A 7 kg metering pump stands in a shallow drip tray, and its base plate has to be held clear of the tray's floor so that spilt electrolyte can collect underneath. We need the distance pieces: four per machine, 240 a year.

Datum for each is the tray's upper surface on the screw's axis. The tray is 1.5 mm sheet in 304 with a 4.5 mm hole there. The pump's base lies 11.5 mm above it. An M4 screw comes down through the base, your piece and the tray into a nut in the roof below. Liquid must not get down that screw hole. The tray's floor is flat to 9.5 mm from the axis, where its bend begins.

Each piece carries a quarter of the pump's weight, about 17 N, plus the screw's clamping, and it must keep liquid out of the hole under it. A gasket would creep under the screw, so the piece is welded to the tray all round. That calls for 304, the same as the tray.

It is a plain ring turned from bar, 11.5 mm long to fill the gap. The bore is 4.5 mm, matching the hole in the tray. With an outside of 12 mm its edge is 6 mm from the axis, which leaves 3.5 mm of flat floor for the weld before the tray's bend. The wall is 3.75 mm thick, enough to take the weld's heat without closing the bore. Both outer edges are broken by 0.3 mm.

Once welded, the top of the bore stands 11.5 mm above the floor, so a spill in the tray has to rise that far before it can reach the bore.

CAD program (FreeCAD, mm):

```python
"""Pump spacer. Welded tight to the tray, so that no liquid reaches its screw."""

import FreeCAD as App
import Part
from FreeCAD import Vector

HEIGHT = 430
FOOT_H = 15
PLATE = 15
DECK = FOOT_H + PLATE
ROOF = DECK + HEIGHT
SHEET = 1.5
PUMP_DECK = 483
PUMP_PLATE = 10
PUMP_SPACER_H = PUMP_DECK - PUMP_PLATE - ROOF - SHEET


def turned(profile):
    """Revolves a closed profile of (diameter, height)."""
    points = [Vector(d / 2, 0, z) for d, z in profile]
    face = Part.Face(Part.makePolygon(points + points[:1]))
    return face.revolve(Vector(0, 0, 0), Vector(0, 0, 1), 360)


PUMP_SPACER = [(4.5, 0), (11.4, 0), (12, 0.3), (12, PUMP_SPACER_H - 0.3), (11.4, PUMP_SPACER_H), (4.5, PUMP_SPACER_H)]

result = turned(PUMP_SPACER)
Part.show(result)
```
